Design the rear member of the frame that a bedside drawer slides on. Zero is the middle of its front edge, at the top face.

It fits between cabinet walls 513 mm apart, each with a housing 6 mm deep and 22.2 mm high. The back panel lies 56 mm behind zero. At each end a runner 38 mm wide butts against the front edge, its outer side flush with the member's end. The runner has a tenon 7 mm thick, 21 mm long and as wide as itself, at mid-thickness.

A drawer guide lies across the top at the middle, held by a 3.5 mm screw 25 mm behind zero that reaches 18 mm down. Four screws with 8 mm heads must be driven straight up past this member, 65 and 195 mm to either side, 15 mm behind zero.

The closed drawer puts about 33 N on it, close to the walls. We build 2,000 a year.

Maple holds screws and tenons well, and this member is out of sight, so it needs no show wood. It is sawn from planed strip to 525 x 56 x 22 mm, which fills both housings and reaches the back panel.

Each end has an open mortise in the front edge, 7.2 mm high and 22 mm deep. That gives the tenon 0.2 mm for glue and 1 mm at its end. The slot's inner end is round, as the cutter leaves it, and lies beyond the tenon's 38 mm. More than 7 mm of wood remains above and below.

Four 12 mm holes go right through, so the 8 mm screw heads pass with 2 mm all round. The guide's screw has a 2.5 mm pilot hole 18 mm deep, which stops about 3 mm short of the underside.

The model, in FreeCAD:

```python
"""Rear rail, top face up, y to the rear. The origin is the middle of the front edge at the underside, 22 mm below the brief's zero."""

import math
import FreeCAD as App
import Part
from FreeCAD import Vector

WIDTH = 559
FIT = 0.2  # play in glued joints
OVERHANG = 5
SIDE_T = 18
OPENING = WIDTH - 2 * OVERHANG - 2 * SIDE_T
DADO_DEEP = 6
RAIL_L = OPENING + 2 * DADO_DEEP
FRAME_T = 22
RAIL_W, RUNNER_W = 56, 38
TENON_T, TENON_L = 7, 21
MORTISE_W, MORTISE_DEEP = TENON_T + FIT, TENON_L + 1
TOP_SCREW_X, TOP_SCREW_IN = (-195, -65, 65, 195), 15  # along the rail, and from its inner edge
DRIVER_HOLE_D = 12  # through the drawer frame, under each top screw
GUIDE_SCREW_IN = 25  # from the rails' inner edges
SMALL_PILOT_D = 2.5
SMALL_PILOT_DEEP = 18
TOP_RAIL_HOLES = [(x, TOP_SCREW_IN) for x in TOP_SCREW_X]
GUIDE_PILOT = Vector(0, GUIDE_SCREW_IN, FRAME_T)


def drilled(d, deep):
    """What a twist drill takes out, from z = 0 downward."""
    down = Vector(0, 0, -1)
    tip = d / 2 / math.tan(math.radians(59))
    shank = Part.makeCylinder(d / 2, deep, Vector(0, 0, 0), down)
    return shank.fuse(Part.makeCone(d / 2, 0, tip, Vector(0, 0, -deep), down))


def frame_rail(width):
    """A rail with an open mortise at each end of its inner edge, which lies on y = 0."""
    r = MORTISE_W / 2
    mortises = []
    for x in (-RAIL_L / 2, RAIL_L / 2):
        left, right = x - RUNNER_W, x + RUNNER_W
        low, mid, high = FRAME_T / 2 - r, FRAME_T / 2, FRAME_T / 2 + r
        slot = Part.Wire([
            Part.LineSegment(Vector(left, 0, low), Vector(right, 0, low)).toShape(),
            Part.Arc(Vector(right, 0, low), Vector(right + r, 0, mid), Vector(right, 0, high)).toShape(),
            Part.LineSegment(Vector(right, 0, high), Vector(left, 0, high)).toShape(),
            Part.Arc(Vector(left, 0, high), Vector(left - r, 0, mid), Vector(left, 0, low)).toShape(),
        ])
        mortises.append(Part.Face(slot).extrude(Vector(0, MORTISE_DEEP, 0)))
    return Part.makeBox(RAIL_L, width, FRAME_T, Vector(-RAIL_L / 2, 0, 0)).cut(mortises)


def drawer_rail(width, *pilots):
    """A rail of the drawer frame, with its pilot holes and the driver's way to the top screws."""
    rail = frame_rail(width)
    for x, y in TOP_RAIL_HOLES:
        rail = rail.cut(Part.makeCylinder(DRIVER_HOLE_D / 2, FRAME_T + 2, Vector(x, y, -1)))
    for pilot in pilots:
        rail = rail.cut(drilled(SMALL_PILOT_D, SMALL_PILOT_DEEP).translated(pilot))
    return rail


result = drawer_rail(RAIL_W, GUIDE_PILOT)
Part.show(result)
```
